Owners take this guard off a robot vacuum to clean the roller, so it must come away by hand and click back. 100,000 a year. Datum: floor under the robot's centre, y forward.

The roller is 38 across, axis y −12, z 19, with 160 mm of blades that must reach the floor. A floating frame sits above, its underside at z 13 from x −86 to 91. Its ledges for you end at y 13 (x ±45, top z 20) and y −37 (x ±64, top z 15). Its right end wall has its inner face at x 89.2. It lifts by up to 6° about y −78, z 24, and takes you up through an opening in the chassis, whose front edge is at y 17.4, or 16.4 right of x 90.

The roller's left end is a loose square in the drive. Its right end runs in a loose block, x 84 to 93.6, 15 wide, flat underside at z 11.5. You must support that block and keep it from sliding right. At the left, the roller's bush sits in a boss of the drive, 18 across on the roller's axis, which reaches in to x −83.4.

Behind the roller you form the floor of the frame's suction duct, 88 wide at the roller, up to z 28 and 56 wide at y −79. A rubber lip, 156 long, is glued to your sole behind the roller and leads dirt up to that floor. The robot's belly is at z 10, and it crosses 15 mm sills.

I treat this as a tray that guides dirt, holds the roller in and rides over sills. It is ABS with a 2 mm sole at z 3.5 and a mouth 162 × 31 for the blades.

From y 4.5 forward the sole rises at 30° to belly height, so an edge lifts the roller and its frame instead of catching. Behind the mouth a ramp climbs to z 28 as the duct's floor.

Four snap hooks, 7 wide, reach over the ledges. Their barbs slope, so a firm pull frees them without a button. The mould forms each barb through a window in the sole, with no slides.

At the right a rib carries the bearing block at z 11.5, and a wall 0.2 mm beyond its end stops it, so the roller's square can't leave the drive. That push must go somewhere: two tongues stand 0.1 mm inside the frame's end wall and pass it on, which spares the hooks.

CAD program (CadQuery, mm):

```python
"""Roller guard."""

import math
import cadquery as cq

DRAFT = 0.6
CORNER = 1
SHUT_OFF = 3.5
GUARD_HOOK_W = 7
GUARD_RISE = 0.6
PLATE = 2
ROLLER_Y = -12
ROLLER_R = 19
TUNNEL_R = 22.5
FRAME_Z = 13
FRAME_LEFT = -86.2
FRAME_RIGHT = 91.2
MOUTH_Y, MOUTH_HALF, MOUTH_Z, MOUTH_TOP, DUCT_HALF = -78.8, 30, 28, 46, 46
GUARD_Z = 3.5
GUARD_RAMP = 30
GUARD_RAMP_FOOT = 4.5
GUARD_FRONT = 16
FRONT_HOOK_X, FRONT_CATCH, REAR_HOOK_X, REAR_CATCH = 45, 20, 64, FRAME_Z + PLATE
GUARD_TONGUES = [(FRAME_RIGHT - 3.1, ROLLER_Y + dy) for dy in (-13, 13)]


def pair(*points):
    """The points and their images on the left side."""
    return [(side * x, y) for x, y in points for side in (1, -1)]


ROLLER_AT = (ROLLER_Y, ROLLER_R)


def block(x0, x1, y0, y1, z0, z1):
    """A plain box between the given limits."""
    return cq.Workplane("XY", origin=(x0, y0, z0)).box(x1 - x0, y1 - y0, z1 - z0, centered=False)


def bar(points, x0, x1):
    """A profile in y and z, extruded from x0 to x1."""
    return cq.Workplane("YZ", origin=(x0, 0, 0)).polyline(points).close().extrude(x1 - x0)


def pad(centres, w, h, z0, z1):
    """Drafted rectangular pads."""
    return cq.Workplane("XY", origin=(0, 0, z0)).pushPoints(centres).rect(w, h).extrude(z1 - z0, taper=DRAFT)


def hook(at, angle, foot, catch, width, rise=0):
    """An upright snap hook, whose barb points along the angle and catches at the given height; with a rise, a pull by hand frees it. It tapers from this width at its foot, as the steel under its barb does."""
    tip = catch + rise
    profile = [(-1.6, foot), (-0.2, foot), (0, catch - rise / 2), (0.9, tip), (0.9, tip + 0.5), (-0.3, tip + 2.5), (-1.2, tip + 2.5)]
    taper = cq.Workplane("XY", origin=(0, 0, foot)).rect(8, width).extrude(tip + 3 - foot, taper=SHUT_OFF)
    arm = cq.Workplane("XZ").polyline(profile).close().extrude(width, both=True).intersect(taper)
    return arm.rotate((0, 0, 0), (0, 0, 1), angle).translate((*at, 0))


def hook_window(at, angle, width):
    """The opening under a hook, through which the mould forms its barb."""
    window = block(-0.2, 2.4, -width / 2, width / 2, GUARD_Z, FRAME_Z)
    return window.rotate((0, 0, 0), (0, 0, 1), angle).translate((*at, 0))


RAMP_Y, LEDGE = ROLLER_Y - TUNNEL_R - 0.2, TUNNEL_R + 2.5


def duct_plan(inset, past=0):
    flare = (DUCT_HALF - MOUTH_HALF) / (ROLLER_Y - MOUTH_Y)
    rear = MOUTH_HALF - inset - flare * past
    return [(-rear, MOUTH_Y - past), (rear, MOUTH_Y - past), (DUCT_HALF - inset, ROLLER_Y), (-DUCT_HALF + inset, ROLLER_Y)]


def guard_hooks():
    """Place, angle, foot and catching height of the guard's four hooks; they stand 0.1 from the ledges, and reach 0.8 over them."""
    return [(at, -90 * way, guard_sole(at[1] + 0.2) + PLATE, catch + 0.2) for x, way, catch in ((FRONT_HOOK_X, 1, FRONT_CATCH), (REAR_HOOK_X, -1, REAR_CATCH)) for at in pair((x, ROLLER_Y + way * (LEDGE + 0.1)))]


def guard_sole(y):
    """The height of the guard's underside, which rises to the belly's at its front."""
    return GUARD_Z + max(y - GUARD_RAMP_FOOT, 0) * math.tan(math.radians(GUARD_RAMP))


sole, left, right, rear = GUARD_Z + PLATE, FRAME_LEFT + 0.2, 96, ROLLER_Y - LEDGE - 4.5
foot, nose = (GUARD_RAMP_FOOT, GUARD_Z), (GUARD_FRONT, guard_sole(GUARD_FRONT))

# Floor plate, and the tray's walls, which thin upwards on both sides
guard = bar([(rear, GUARD_Z), (GUARD_FRONT, GUARD_Z), (GUARD_FRONT, nose[1] + PLATE), (GUARD_RAMP_FOOT, sole), (rear, sole)], left - 5, right + 5)
middle, length, width = (left + right) / 2, right - left, 2 * TUNNEL_R
lean = (FRAME_Z - sole) * math.tan(math.radians(DRAFT))
hollow = (
    cq.Workplane(cq.Plane((middle, ROLLER_Y, FRAME_Z), (1, 0, 0), (0, 0, -1)))
    .rect(length - 3.6 + 2 * lean, width - 3.6 + 2 * lean)
    .extrude(FRAME_Z - sole, taper=DRAFT)
)
tray = pad([(middle, ROLLER_Y)], length, width, sole, FRAME_Z).cut(hollow)
guard = guard.union(tray)
guard = guard.edges(cq.selectors.BoxSelector((-10, rear + 1, GUARD_Z + 1), (10, GUARD_FRONT - 1, FRAME_Z - 1))).fillet(CORNER)
guard = guard.intersect(block(left, right, rear, GUARD_FRONT, GUARD_Z, FRAME_Z))
guard = guard.cut(block(-DUCT_HALF + 4, DUCT_HALF - 4, -50, RAMP_Y, GUARD_Z - 1, FRAME_Z + 1))

# Ramp: the floor of the suction duct
ramp = bar([(RAMP_Y + 1, GUARD_Z), (RAMP_Y - 0.1, GUARD_Z), (RAMP_Y - 1, FRAME_Z - 1.7), (MOUTH_Y, MOUTH_Z - 2), (MOUTH_Y, MOUTH_Z), (RAMP_Y, FRAME_Z), (RAMP_Y + 1, FRAME_Z)], -60, 60)
ramp = ramp.edges(cq.selectors.NearestToPointSelector((0, RAMP_Y - 1, FRAME_Z - 1.7))).fillet(CORNER)
duct = cq.Workplane("XY", origin=(0, 0, GUARD_Z)).polyline(duct_plan(-0.5, 1)).close().extrude(MOUTH_TOP - GUARD_Z, taper=DRAFT)
guard = guard.union(ramp.intersect(duct))

# Seat and end stop of the bearing block
guard = guard.union(pad([(88.6, ROLLER_Y)], 2, 14, sole, ROLLER_R - 7.5))
guard = guard.union(pad([(right - 1.1, ROLLER_Y)], 2.2, 14, sole, ROLLER_R + 3))

# Tongues inside the frame's end wall, which keep the guard and the roller from sliding off the drive
for at in GUARD_TONGUES:
    guard = guard.union(pad([at], 2, 6, sole, FRAME_Z + 3).faces(">Z").edges().fillet(0.8))

# Notch for the roller's bush, mouth and hooks
guard = guard.cut(cq.Workplane("YZ", origin=(left - 1, 0, 0)).center(*ROLLER_AT).circle(18.6 / 2).extrude(3.5))
guard = guard.cut(block(-81, 81, ROLLER_Y - 15.5, ROLLER_Y + 15.5, GUARD_Z, sole).edges("|Z").fillet(2))
for at, angle, root, catch in guard_hooks():
    guard = guard.cut(hook_window(at, angle, GUARD_HOOK_W))
    guard = guard.union(hook(at, angle, root, catch, GUARD_HOOK_W, GUARD_RISE))

# Leading ramp, on which an edge lifts the roller; its corner clears the chassis
guard = guard.cut(bar([foot, (GUARD_FRONT, GUARD_Z), nose], left, right))
guard = guard.cut(block(88, right, GUARD_FRONT - 1.2, GUARD_FRONT, GUARD_Z, FRAME_Z))

result = guard
```
